The front upper cover of an indoor robot hides its electronics and shows a small status screen to a person standing before it. From the robot's middle on the floor (mm), it meets the oval rear cover 56 ahead of the middle, where the outside of both lies 270 from the upright line through the middle at 198 high, 246 at 340 and 203 at 500, and this cover's sides are round about that line; a flat top cover lies above it at 494, a scanner's beam must pass freely underneath at 181, and an equipment tray at 208 to 211 reaches 223 forward. The screen module is 116 by 90 with an image of 102 by 76, and a dark trim, cut from flat sheet and bent one way only, is bonded round the image; the cover gets everyday knocks, and 150 are needed a year.

A large painted cover at 150 a year is a vacuum-forming job: ABS, 3 thick, formed from the front and then routed. So every face has to open toward the front. At the seam the round side still does, by about 12 degrees.

The body's front curves both ways, which neither the screen nor a one-way bent trim can follow. A pod therefore stands out from it. Its face leans back 26.5 degrees, toward a standing reader, and is crowned as a plain cylinder of 600 radius. The pod's flanks slope at 45 degrees, so it releases too.

The window is 118 by 92, 1 mm clear of the module all round; the trim hides its edge. It is routed square to the pod's face.

The lower edge is at 198, 17 above the beam. The shell stops 0.5 short of the top cover and of the seam's middle, which allows for paint and trimming. Two shallow grooves run up the front corners, with sloping walls that open forward.

The part in FreeCAD (millimetres):

```python
"""Front shell."""

import math
import FreeCAD as App
import Part
from FreeCAD import Vector


def sin(a):
    return math.sin(math.radians(a))


def cos(a):
    return math.cos(math.radians(a))


def tan(a):
    return math.tan(math.radians(a))


def around(r, bearing):
    return r * sin(bearing), -r * cos(bearing)


WALL = 3  # as formed
SHELL_Z = 198  # lower edge, over the scanner gap
TOP_Z = 500
COVER_T = 6  # top cover and lid
DECK_TOP = TOP_Z - COVER_T
SEAM_Y, SEAM = -56, 1  # between front and rear shell
SIDE_BOW = ((270, SHELL_Z), (246, 340), (203, TOP_Z))  # radius, height
FRONT_AXIS = 330  # the flatter front is turned about an axis so far behind the middle
FRONT_BOW = ((238, SHELL_Z), (203, 350), (144, TOP_Z))  # distance ahead, height
GROOVE_BEARING, GROOVE_OFFSET, GROOVE_W = 31.4, 69, 11  # the upright plane of a corner groove, its floor's width
GROOVE_BOW = ((252, SHELL_Z), (225, 340), (177, TOP_Z))
GROOVE_WALLS = (27, 42)  # inner and outer slope
GROOVE_END = 211  # where the floor meets the ramp at the lower end
POD_AT, POD_LEAN, POD_R = (-205.5, 380), 26.5, 600  # lower edge of the display face, its lean and crown
POD_HALF, POD_TAPER, POD_CORNER, POD_DROP = 87, 9.5, 24, 2  # outline at the crown
SCREEN_V = 51
SCREEN_CUT = (118, 92)  # window in the shell


def upright(bearing, offset=0):
    """The upright plane that runs outward at a bearing, so far to the side of the middle."""
    turn = App.Rotation(Vector(0, 0, 1), bearing - 90) * App.Rotation(Vector(1, 0, 0), 90)
    return App.Placement(Vector(*around(offset, bearing + 90), 0), turn)


def inset_line(points, inset):
    """A chain of straight lines, moved to its left."""
    ways = [Vector(b[0] - a[0], b[1] - a[1], 0).normalize() for a, b in zip(points, points[1:])]
    lefts = [Vector(-w.y, w.x, 0) for w in (ways[0], *ways, ways[-1])]
    moved = [Vector(*p, 0) + (a + b) * (inset / (1 + a.dot(b))) for p, a, b in zip(points, lefts, lefts[1:])]
    return [(p.x, p.y) for p in moved]


def bow_circle(bow):
    circle = Part.Arc(*[Vector(r, z, 0) for r, z in bow]).toShape().Curve
    return circle.Center.x, circle.Center.y, circle.Radius


def bow_at(bow, z, inset=0):
    r, high, radius = bow_circle(bow)
    return r + math.sqrt((radius - inset) ** 2 - (z - high) ** 2)


def slab(x0, x1, y0, y1, z0, z1):
    return Part.makeBox(x1 - x0, y1 - y0, z1 - z0, Vector(x0, y0, z0))


def polygon(points):
    return Part.Face(Part.makePolygon([*points, points[0]]))


def bowed(bow, inset, axis_y=0):
    """A body turned about an upright axis; the bow gives distance ahead of the middle, and height."""
    points = [Vector(0, bow_at(bow, z, inset) + axis_y, z) for z in range(180, 521, 34)]
    curve = Part.BSplineCurve()
    curve.interpolate(points)
    low, high = points[0], points[-1]
    rest = Part.makePolygon([high, Vector(0, 0, high.z), Vector(0, 0, low.z), low])
    profile = Part.Face(Part.Wire([curve.toShape(), *rest.Edges]))
    body = profile.revolve(Vector(0, 0, 0), Vector(0, 0, 1), 360)
    return body.translated(Vector(0, axis_y, 0))


def prism(plane, points, half):
    face = polygon([plane.multVec(Vector(x, y, -half)) for x, y in points])
    return face.extrude(plane.Rotation.multVec(Vector(0, 0, 2 * half)))


POD = App.Placement(Vector(0, *POD_AT), App.Rotation(Vector(1, 0, 0), 90 - POD_LEAN))


def pod_outline(w, inset):
    grow = -w - inset * math.sqrt(2)
    low = -POD_DROP - grow
    half = POD_HALF + grow / cos(POD_TAPER)
    r = POD_CORNER + grow
    x = half + low * tan(POD_TAPER) - r * tan((90 - POD_TAPER) / 2)  # centre of the rounded corner
    top = half + 175 * tan(POD_TAPER)
    angles = (-90, -(90 + POD_TAPER) / 2, -POD_TAPER)
    right = [Vector(x + r * cos(a), low + r + r * sin(a), w) for a in angles]
    left = [Vector(-p.x, p.y, w) for p in reversed(right)]
    top_right, top_left = Vector(top, 175, w), Vector(-top, 175, w)
    return Part.Wire([
        Part.Arc(*right).toShape(),
        Part.LineSegment(right[-1], top_right).toShape(),
        Part.LineSegment(top_right, top_left).toShape(),
        Part.LineSegment(top_left, left[0]).toShape(),
        Part.Arc(*left).toShape(),
        Part.LineSegment(left[-1], right[0]).toShape(),
    ])


def pod_body(inset):
    """The display pod: flanks at 45 degrees under a crowned face."""
    pod = Part.makeLoft([pod_outline(w, inset) for w in (2, -45)], True, True)
    crown = Part.makeCylinder(POD_R - inset, 400, Vector(0, 60 - 200, -POD_R), Vector(0, 1, 0))
    return pod.common(crown).transformed(POD.toMatrix())


def groove_body(inset):
    """What the right corner groove takes away."""
    r, high, radius = bow_circle(GROOVE_BOW)
    plane, (inner, outer) = upright(GROOVE_BEARING, GROOVE_OFFSET), GROOVE_WALLS
    centre = plane.multVec(Vector(r, high, 0))
    start = plane.multVec(Vector(bow_at(GROOVE_BOW, 170), 170, 0))
    side = Vector(*around(1, GROOVE_BEARING + 90), 0)
    out = (start - centre).normalize()
    section = inset_line([(-GROOVE_W / 2 - 30 / tan(inner), 30), (-GROOVE_W / 2, 0), (GROOVE_W / 2, 0), (GROOVE_W / 2 + 30 / tan(outer), 30)], -inset)
    end = bow_at(GROOVE_BOW, GROOVE_END)
    ramp = inset_line([(end - 30, GROOVE_END + 30), (end + 35, GROOVE_END - 35)], -inset)
    profile = polygon([start + side * u + out * v for u, v in section])
    groove = profile.revolve(centre, side * -1, math.degrees(400 / radius))
    return groove.common(prism(plane, [*ramp, (ramp[1][0], 560), (100, 560), (100, ramp[0][1])], 90))


def front_body(inset=0):
    plane = upright(GROOVE_BEARING, GROOVE_OFFSET)
    edge = [plane.multVec(Vector(s, 0, 0)) for s in (120, 330)]
    # what lies before the flatter front, between the grooves
    ahead = polygon([
        Vector(-edge[0].x, edge[0].y, 185),
        Vector(-edge[1].x, edge[1].y, 185),
        Vector(0, -330, 185),
        Vector(edge[1].x, edge[1].y, 185),
        Vector(edge[0].x, edge[0].y, 185),
    ]).extrude(Vector(0, 0, 330))
    ahead = ahead.cut(bowed(FRONT_BOW, inset, FRONT_AXIS))

    groove = groove_body(inset)
    body = bowed(SIDE_BOW, inset)
    body = body.common(slab(-300, 300, -300, -30, SHELL_Z - 8, DECK_TOP + 8))
    body = body.cut(ahead)
    body = body.cut(groove)
    body = body.cut(groove.mirror(Vector(0, 0, 0), Vector(1, 0, 0)))
    pod = pod_body(inset).common(slab(-200, 200, -300, -100, 300, DECK_TOP + 8))
    return body.fuse(pod).removeSplitter()


def make_front_shell():
    shell = front_body()
    shell = shell.common(slab(-300, 300, -300, SEAM_Y - SEAM / 2, SHELL_Z, DECK_TOP - SEAM / 2))
    shell = shell.cut(front_body(WALL))
    width, height = SCREEN_CUT
    window = slab(-width / 2, width / 2, SCREEN_V - height / 2, SCREEN_V + height / 2, -15, 15)
    window = window.makeFillet(4, [e for e in window.Edges if abs(e.Length - 30) < 1e-6])
    return shell.cut(window.transformed(POD.toMatrix())).removeSplitter()


result = make_front_shell()
Part.show(result)
```
